This pin lets a two-wheeled bogie rock under the track frame of a cargo chassis, 10.6 degrees each way. It turns in two greased bronze bushes of 20 mm bore, each 28 mm long, whose outer faces are 130 mm apart. Outside them sit the bogie's two side plates of mild steel, 5 mm thick with 15 mm holes and their inner faces 131 mm apart. Both plates must turn with the pin. One can be joined to it for good, flush on the outside; the other has to come off so that the pin can be drawn out. The load is up to 4.5 kN across the pin, shared by both plates, in mud. 600 a year.

One plate is welded on and the other is clamped by a nut. That asks for a steel that welds well, so I turn the pin from structural steel S355.

The journal is 19.9 mm, with 0.1 mm of play for grease. Each plate brings 2.27 kN about 17 mm from the middle of its bush: 39 N m, or 50 MPa.

Both ends step down to 14.65 mm for the plates. The welded spigot is 4 mm long in a 5 mm plate and has a 1.5 mm chamfer, so the weld has room and can be dressed flush. At the other end an M14 thread, 25 mm long, takes a 4 mm thick washer, which covers the thread's run-out, and a lock nut that pulls the plate against the shoulder. The spigot stops 0.8 mm short of the plate's outer face, so the nut clamps the plate and not the pin.

Each end of the journal has a 15-degree lead-in, 2 mm long and rounded, so that it does not score the bushes.

CAD program (CadQuery, mm):

```python
"""Pivot pin. Welded into the outer bogie plate; a nut clamps the inner plate to its shoulder."""

import math
import cadquery as cq

PLATE = 5
PITCH = {3: 0.5, 4: 0.7, 5: 0.8, 6: 1, 8: 1.25, 12: 1.75, 14: 2, 16: 2}
AXLE_THREAD = 14
AXLE_END = 25
AXLE_EDGE = 0.5
STACK_PLAY = 0.3
AXLE_SHORT = STACK_PLAY + 0.5  # the clamped end's spigot stops this far inside the plate's outer face, and fills 3.7 of its 5 mm
FRAME_W = 124
BUSH_FLANGE = 3
PIN_D, PIN_SPIGOT_L = 19.9, 4  # one pin runs in both bushes
PIN_SPIGOT_D = 14.65
PIN_WELD_CHAMFER = 1.5
PIN_LEAD, PIN_LEAD_ANGLE, PIN_LEAD_R = 2, 15, 2  # both ends of the journal have a blended lead-in for the bushes
BOGIE_W = FRAME_W + 2 * (BUSH_FLANGE + 0.5 + PLATE)
PIN_L = BOGIE_W - 2 * PLATE
PIN_LEAD_D = PIN_D - 2 * PIN_LEAD * math.tan(math.radians(PIN_LEAD_ANGLE))

PIN_SEAT = PIN_L + PLATE - AXLE_SHORT


def threaded_end(d, start, length):
    """Section of a threaded end from its shoulder; the thread runs out under the washer."""
    lead = 0.75 * PITCH[d]
    return [(d / 2, start), (d / 2, start + length - lead), (d / 2 - lead, start + length), (0, start + length)]


spigot, journal, lead = PIN_SPIGOT_D / 2, PIN_D / 2, PIN_LEAD_D / 2
pin = (
    cq.Workplane("XZ")
    .polyline([(0, -PIN_SPIGOT_L), (spigot - PIN_WELD_CHAMFER, -PIN_SPIGOT_L), (spigot, PIN_WELD_CHAMFER - PIN_SPIGOT_L), (spigot, 0), (lead, 0),
               (journal, PIN_LEAD), (journal, PIN_L - PIN_LEAD), (lead, PIN_L), (spigot, PIN_L),
               (spigot, PIN_SEAT - AXLE_EDGE), *threaded_end(AXLE_THREAD, PIN_SEAT, AXLE_END)])
    .close()
    .revolve(360, (0, 0, 0), (0, 1, 0))
    .edges(cq.selectors.RadiusNthSelector(-1))  # both ends of the journal
    .fillet(PIN_LEAD_R)
)

result = pin
```
